The right arm of a reception robot is a hollow shell in two halves; this is the half that visitors see. Positions are ahead of and below the shoulder axis; depths run outward from the plane where the halves meet.

- Cover an arm from 63 mm above the axis to 299 below, bent forward at the elbow.
- Take screws from the inner half, whose posts end at (0, 65), (22, 140), (22, 208) and (105, 230), 18, 22, 20 and 25 mm deep. Locate in its 3.2 mm hole 47 mm above the axis.
- Show an oval light ring about (105, 230): 104 x 74 mm on its centre line, 5 wide, 1.2 thick plus 0.2 of tape, with a 5 mm gap. Its long axis climbs 42 degrees to the rear. A 1.4 mm rib on its back reaches in to the lamps. The gap lies 84 degrees round from the long axis's rear end, over the top; the rib is open about 7 mm there, and about 3 mm at 204 and 324 degrees.
- Hold the lamp board, its outer face 12.6 mm deep, by two screws 56 mm apart on that axis.
- The arm only gestures, but a visitor may pull its end sideways with 30 N.
- 1,000 a year.

Visitors should see no screws, so all of them come from inside and bite into bosses here. Moulded white ABS gives bosses, groove and skin in one piece; with 30 N at the arm's end, a 2.5 mm wall is ample.

The light ring lies flush in a groove 1.4 mm deep. Its rib must pass through the wall, so the groove's floor has a slot 2.6 mm wide. A closed slot would cut the oval's middle loose. Three webs carry it: one 6 mm wide behind the ring's gap, and two of 2 mm. Each narrow one has a rib on its inner side. If a visitor pulls this half alone, the screw in the oval's middle must hold about 31 N (30 x 85 / 83, about the line of the two screws 22 mm ahead), and all of it crosses the webs. The groove leaves the two narrow ones 1.1 mm thick: a third of that pull, 10 N over the 2.6 mm slot, would bend a bare 2 mm web to 32 MPa, and the whole of it to 100, where ABS yields at about 40. The ribs are 3 mm high, and 8 mm long, so that they cross the groove and end on the full wall beside it; with them even the whole 31 N gives only 10 MPa over the slot. They are 1.5 mm wide, three fifths of the wall, to keep sink marks off the skin beside the ring, and stand clear in the 3 mm openings of the ring's own rib.

Four bosses meet the posts of the inner half, and two more carry the lamp board. One of the four stands in the middle of the oval and supports it there. A 2.8 mm peg at the top locates the halves where there is no screw.

A fine groove, 0.8 mm wide, marks where the forearm begins.

CAD program (CadQuery, mm):

```python
"""Right outer arm, where it sits in the robot: the shoulder axis is at y = 0, z = 800, the front is toward -y, and the halves meet at x = -179.

The left arm is drawn first, at +x, and mirrored."""

import math
import cadquery as cq

X = cq.Vector(1, 0, 0)
SIDES = (1, -1)
THROUGH = 500
WALL = 3
THIN_WALL = 2.5
DRAFT, BOSS_DRAFT = 1.5, 0.6
SEAM = 0.15  # each rim stands back from the parting by this
BOSS_D, PILOT_D = 6.2, 2.3  # for 2.9 thread-forming screws
BASE_R = 230
ARM_X = 179
ARM_ROWS = [(501, -112, -102, 3, 3, 2.1, 2.1), (504, -128, -85, 11, 10, 2.2, 2.2), (515, -150, -58, 23, 20, 2.3, 2.3), (540, -168, -27, 33, 28, 2.3, 2.4),
            (570, -170, -3, 37, 30, 2.3, 2.5), (600, -153, 14, 39, 30, 2.3, 2.6), (630, -121, 26, 37, 29, 2.25, 2.7), (665, -85, 35, 34, 28, 2.2, 2.9),
            (705, -61, 41, 32, 26, 2.1, 3.1), (750, -51, 44, 29, 22, 2.1, 3.3), (795, -47, 44, 26, 18, 2.1, 3.5), (830, -40, 38, 22, 17, 2.1, 3.4),
            (851, -27, 26, 16, 14, 2.1, 3), (861, -12, 12, 7, 7, 2.1, 2.4), (863, -4, 4, 3, 3, 2.1, 2.1)]
ARM_SEAM, ARM_SEAM_TILT, ARM_SEAM_SIZE = (-50, 626), 6, 0.8  # where the forearm begins
LIGHT_AT = (-105, 570)
LIGHT_TILT = 42
LIGHT_RADII = (52, 37)
LIGHT_W = 5
LIGHT_GAP, LIGHT_GAP_TURN, LIGHT_SEAT = 5, 84, 1.4
LIGHT_SLOT = 2.6
LIGHT_WEBS = [(LIGHT_GAP_TURN, LIGHT_GAP + 1), (204, 2), (324, 2)]  # across the slot: turn, width
WEB_RIB = (8, 3, 1.5)  # behind each narrow web: length across the slot, height, width
ARM_SCREWS, ARM_PEG, PEG_D = [(197, 0, 735), (201, -22, 660), (199, -22, 592), (204, *LIGHT_AT)], (0, 847), 3
LIGHT_BOARD_X, LIGHT_BOARD_PITCH = 190, 56
BOARD_T = 1.6
LIGHT = cq.Plane(
    origin=(ARM_X, *LIGHT_AT),
    xDir=(0, math.cos(math.radians(LIGHT_TILT)), math.sin(math.radians(LIGHT_TILT))),
    normal=(1, 0, 0),
)


def faired(rows, gaps):
    """A curve of even curvature through rows that lie these gaps apart: gives the row at any distance, and the rows' own distances."""
    rates = [[(q - p) / h for p, q in zip(a, b)] for a, b, h in zip(rows, rows[1:], gaps)]
    slopes = [*rates, rates[-1]]
    for _ in range(30):
        for k in range(len(rows)):
            near = [(j, min(j, k)) for j in (k - 1, k + 1) if 0 <= j < len(rows)]
            slopes[k] = [sum((3 * rates[g][i] - slopes[j][i]) / gaps[g] for j, g in near) / sum(2 / gaps[g] for _, g in near) for i in range(len(rows[0]))]
    run = [0]
    for gap in gaps:
        run.append(run[-1] + gap)

    def row(s):
        k = min(max(sum(r <= s for r in run) - 1, 0), len(gaps) - 1)
        h, t = gaps[k], (s - run[k]) / gaps[k]
        return [(1 + 2 * t) * (1 - t) ** 2 * a + t * (1 - t) ** 2 * h * p + t * t * (3 - 2 * t) * b + t * t * (t - 1) * h * q
                for a, b, p, q in zip(rows[k], rows[k + 1], slopes[k], slopes[k + 1])]
    return row, run


def sculpt(rows, depth, draft, around):
    """A loft along z through rows (z, x0, x1, size to -y and to +y, fullness to -y and to +y), this depth under their surface, with draft at the parting y = 0."""
    row, run = faired(rows, [math.hypot(b[0] - a[0], (b[2] - b[1] - a[2] + a[1]) / 2) for a, b in zip(rows, rows[1:])])

    def point(s, turn, side):
        z, x0, x1, *halves = row(s)
        size, n = halves[side > 0::2]
        r = side * (abs(math.cos(turn)) ** n + abs(math.sin(turn)) ** n) ** (-1 / n)
        return cq.Vector((x0 + x1 + (x1 - x0) * r * math.cos(turn)) / 2, size * r * math.sin(turn), z)

    def sunk(s, turn, side):
        p = point(s, turn, side)
        out = (point(s, turn + 0.001, side) - point(s, turn - 0.001, side)).cross(point(s + 0.1, turn, side) - point(s - 0.1, turn, side))
        return p - out.normalized() * (depth + taper(abs(p.y), draft) * math.exp(-abs(p.y) / 30))

    sections = []
    for s in sorted([*run, *((a + b) / 2 for a, b in zip(run, run[1:]))]):
        halves = [[sunk(s, math.pi * k / around, side) for k in range(around + 1)] for side in SIDES]
        halves[1][0], halves[1][-1] = halves[0][-1], halves[0][0]
        if s in (0, run[-1]):
            halves = [[cq.Vector(p.x, p.y, halves[0][0].z) for p in half] for half in halves]
        sections.append(cq.Wire.assembleEdges([cq.Edge.makeSpline(half, parameters=list(range(around + 1))) for half in halves]))
    return cq.Solid.makeLoft(sections)


def arm_skin(depth=0):
    return sculpt(ARM_ROWS, depth, DRAFT, 16).moved(cq.Location((ARM_X, 0, 0), (0, 0, 1), 90))


def on_skin(skin, start):
    """Where a line along x from inside leaves the skin."""
    start = cq.Vector(start)
    inside = cq.Edge.makeLine(start, start + X * THROUGH).intersect(skin)
    return max((v.Center() for v in inside.Vertices()), key=lambda p: p.x)


def taper(length, angle=DRAFT):
    return length * math.tan(math.radians(angle))


def peg(at, d, length, draft):
    """A pin from a point along x; with draft it grows on its way."""
    return cq.Solid.makeCone(d / 2, d / 2 + taper(length, draft), length, cq.Vector(at), X)


def rib(plane, length, height, root):
    """A drafted rib that stands on the plane, along its x."""
    return cq.Workplane(plane).rect(length, root).extrude(height, taper=BOSS_DRAFT)


def pilot(seat, depth):
    """The cored hole of a screw boss."""
    return peg(cq.Vector(seat) - X, PILOT_D + 0.1, depth + 1, -BOSS_DRAFT)


def forearm_seam():
    return (
        cq.Workplane()
        .box(BASE_R, BASE_R, ARM_SEAM_SIZE)
        .rotate((0, 0, 0), (1, 0, 0), -ARM_SEAM_TILT)
        .translate((ARM_X, *ARM_SEAM))
        .cut(arm_skin(ARM_SEAM_SIZE / 2))
    )


def light_oval(width, webs):
    """An oval band of this width, drawn outward through the forearm and broken by webs (turn, width)."""
    a, b = LIGHT_RADII
    sketch = cq.Sketch().ellipse(a + width / 2, b + width / 2).ellipse(a - width / 2, b - width / 2, mode="s")
    for turn, web in webs:
        angle = math.radians(turn)
        middle = (BASE_R / 2 * math.cos(angle), BASE_R / 2 * math.sin(angle))
        sketch = sketch.push([middle]).rect(BASE_R, web, angle=turn, mode="s").reset()
    return cq.Workplane(LIGHT).workplane(offset=WALL).placeSketch(sketch).extrude(60)


def light_prism(grow=0.0):
    """The open oval of the light ring, drawn outward through the forearm."""
    return light_oval(LIGHT_W + 2 * grow, [(LIGHT_GAP_TURN, LIGHT_GAP - 2 * grow)])


def light_slot():
    """The slot in the floor of the ring's groove; two webs and the ring's gap carry the middle of the oval."""
    return light_oval(LIGHT_SLOT, LIGHT_WEBS)


def web_ribs(inner):
    """Ribs behind the two narrow webs: they cross the groove, and end on the full wall on both sides of it."""
    length, height, width = WEB_RIB
    ribs = cq.Workplane()
    for turn, _ in LIGHT_WEBS[1:]:
        angle = math.radians(turn)
        out = LIGHT.xDir * math.cos(angle) + LIGHT.yDir * math.sin(angle)
        r = 1 / math.hypot(math.cos(angle) / LIGHT_RADII[0], math.sin(angle) / LIGHT_RADII[1])
        foot = on_skin(inner, LIGHT.origin + out * r)
        plane = cq.Plane(origin=foot + X * WALL, xDir=out, normal=(-1, 0, 0))
        ribs = ribs.union(rib(plane, length, 3 * WALL + height, width + taper(2 * WALL, BOSS_DRAFT)))
    return ribs.cut(inner.moved(cq.Location((-height, 0, 0))))  # their tips follow the wall


def make_left_outer_arm():
    seats = ARM_SCREWS + [LIGHT.toWorldCoords((s * LIGHT_BOARD_PITCH / 2, 0, LIGHT_BOARD_X + BOARD_T - ARM_X)).toTuple() for s in SIDES]
    inner, light_seat = arm_skin(THIN_WALL), arm_skin(LIGHT_SEAT)
    groove = light_prism(SEAM).cut(light_seat)

    bosses = cq.Workplane(obj=peg((ARM_X - 7, *ARM_PEG), PEG_D - 0.2, 40, BOSS_DRAFT))
    for seat in seats:
        bosses = bosses.union(cq.Workplane(obj=peg(seat, BOSS_D, 35, BOSS_DRAFT)))
    bosses = bosses.intersect(light_seat)

    room = cq.Workplane(obj=inner).cut(web_ribs(inner))
    outside = cq.Workplane("YZ", origin=(ARM_X + SEAM, 0, 0)).rect(4 * THROUGH, 4 * THROUGH).extrude(THROUGH)

    half = (
        cq.Workplane(obj=arm_skin())
        .intersect(outside)
        .cut(forearm_seam())
        .cut(groove)
        .cut(room)
        .union(bosses)
    )
    for seat in seats:
        half = half.cut(pilot(seat, round(on_skin(inner, seat).x - seat[0])))
    return half.cut(light_slot())


left = make_left_outer_arm()

result = left.mirror("YZ")
```
